Air leaves a moulded vacuum cup through this part, and the whole cup hangs from it. One is needed per cup, 3,000 a year. The datum is the underside of the cup's aluminium plate, z = 0, with the holder above.

- Plate: 6 mm thick, 5052-H32, with a 22.5 mm H7 hole and a 45° lead-in to 24.5 mm on its underside.
- Rubber is moulded over the plate to z = 8, with a 22 mm round step to z = 8.5. It must seal to this part above and below the plate.
- Held sheet lies at z = -3.5.
- Holder: male G1/4 stud, 12 mm of thread; its sealing ring needs a flat face from 14 to 17 mm in diameter.
- Air bore: 8 mm, not throttled anywhere.
- Load: 630 N pulls the plate down, away from the holder.
- An ordinary spanner must hold it during tightening.
- Top face no higher than z = 25.

The plate is pulled downward, so I put a head beneath it: 28 mm across and 2 mm thick. The load then rests on metal, whatever the press fit does. Everything above the shank must pass through the plate's hole, which suits the 22 mm flange.

It is turned from 6061-T6 bar, with a milled hexagon. The shank is knurled to 22.56 mm, 0.06 mm over the hole, to resist twisting. The head's 0.8 mm fillet sits inside the plate's 1 mm lead-in. A 20 mm neck under the flange gives the rubber a groove to seal in.

The head's face is 1.5 mm above the sheet. An 8 mm hole there would offer 38 mm² round its edge against the bore's 50 mm², so the mouth opens to 13 mm and gives 61 mm².

The hexagon is 17 mm across flats. Its turned-off corners leave a flat ring from 13.6 to 17 mm. Full thread runs 13 mm deep.

The model, in build123d:

```python
"""Port. The port: spanner hexagon and G1/4 thread above, the root that sits in the plate below."""

from math import radians, tan
from build123d import *

DRILL_POINT = 118
COVER = 2  # rubber over the plate
COLLAR_H = 0.5  # the port's flange stands this far above the back, on a step of rubber
PLATE_T = 6
SEAT_D = 22.5  # reamed H7; the port's flange passes through it
HEX_FLATS = 17  # a common spanner size
HEX_CHAMFER_ANGLE = 30
HEX_CORNER = 0.3
HEX_FILLET = 0.3
FLANGE_D = 22
FLANGE_H = 1.5
FLANGE_CHAMFER = 0.4
PORT_H = 14.5  # above the rubber
PORT_TOP = PLATE_T + COVER + PORT_H
FLANGE_Z = PLATE_T + COVER + COLLAR_H
FLANGE_TOP = FLANGE_Z + FLANGE_H
THREAD_D = 13.157  # G1/4, ISO 228-1
THREAD_PITCH = 1.337
TAP_DRILL_D = 11.8
THREAD_SINK_D = 13.6
THREAD_DEPTH = 13  # full thread, for the 12 mm stud of ISO 1179
TAP_DEPTH = THREAD_DEPTH + round(3 * THREAD_PITCH)  # with the tap's lead
TAP_DRILL_DEPTH = TAP_DEPTH + 2.5  # room for chips
PASSAGE_D = 8  # nominal air passage
MOUTH_D = 13  # its countersink toward the sheet
NECK_D, NECK_H = 20, 2  # groove under the flange, in which the rubber seals
NECK_Z = FLANGE_Z - NECK_H
SEAT_PRESS = 0.06  # over the crests of a straight knurl, DIN 82 RAA 0.5, which bite into the softer plate
SHANK_D = SEAT_D + SEAT_PRESS
HEAD_D, HEAD_H = 28, 2  # the load hangs on this head, not on the fit
HEAD_FILLET = 0.8


def point_h(large_d, small_d):
    """Height of a drill's cone between two diameters."""
    return (large_d - small_d) / 2 / tan(radians(DRILL_POINT / 2))


def port_root_section():
    """Half section of the port under its flange: head, knurled shank with its lead-in, and neck."""
    with BuildSketch() as section:
        Polygon((0, -HEAD_H), (HEAD_D / 2, -HEAD_H), (HEAD_D / 2, 0), (SHANK_D / 2, 0), (SHANK_D / 2, PLATE_T),
                (FLANGE_D / 2, NECK_Z), (NECK_D / 2, NECK_Z), (NECK_D / 2, FLANGE_Z), (0, FLANGE_Z), align=None)
        fillet(section.vertices().sort_by_distance((SHANK_D / 2, 0))[0], HEAD_FILLET)
    return section.sketch


root = Plane.XZ * port_root_section()
with BuildPart() as port:
    # Flange and hexagon
    with BuildSketch(Plane.XY.offset(FLANGE_Z)):
        Circle(FLANGE_D / 2)
    extrude(amount=FLANGE_H)
    chamfer(port.edges().sort_by(Axis.Z)[-1], FLANGE_CHAMFER)
    with BuildSketch(Plane.XY.offset(FLANGE_TOP)) as hexagon:
        RegularPolygon(HEX_FLATS / 2, 6, major_radius=False)
        fillet(hexagon.vertices(), HEX_CORNER)
    extrude(amount=PORT_TOP - FLANGE_TOP)
    ledge = port.faces().filter_by(Plane.XY).sort_by(Axis.Z)[1]
    fillet(ledge.inner_wires()[0].edges(), HEX_FILLET)

    # The corners are turned off, which leaves a round face for the fitting's sealing ring
    corner_drop = (FLANGE_D - HEX_FLATS) / 2 * tan(radians(HEX_CHAMFER_ANGLE))
    with BuildSketch(Plane.XZ):
        Polygon((HEX_FLATS / 2, PORT_TOP), (FLANGE_D / 2, PORT_TOP - corner_drop), (FLANGE_D / 2, PORT_TOP), align=None)
    revolve(axis=Axis.Z, mode=Mode.SUBTRACT)

    # Neck, shank and head
    revolve(root, Axis.Z)

    # Bore: countersink, G1/4 thread, air passage, mouth
    tap_end, drill_end = PORT_TOP - TAP_DEPTH, PORT_TOP - TAP_DRILL_DEPTH
    with BuildSketch(Plane.XZ):
        Polygon((0, PORT_TOP), (0, -HEAD_H), (MOUTH_D / 2, -HEAD_H),
                (PASSAGE_D / 2, -HEAD_H + (MOUTH_D - PASSAGE_D) / 2),
                (PASSAGE_D / 2, drill_end - point_h(TAP_DRILL_D, PASSAGE_D)),
                (TAP_DRILL_D / 2, drill_end), (TAP_DRILL_D / 2, tap_end), (THREAD_D / 2, tap_end),
                (THREAD_D / 2, PORT_TOP - (THREAD_SINK_D - THREAD_D) / 2), (THREAD_SINK_D / 2, PORT_TOP), align=None)
    revolve(axis=Axis.Z, mode=Mode.SUBTRACT)

result = port.part
```
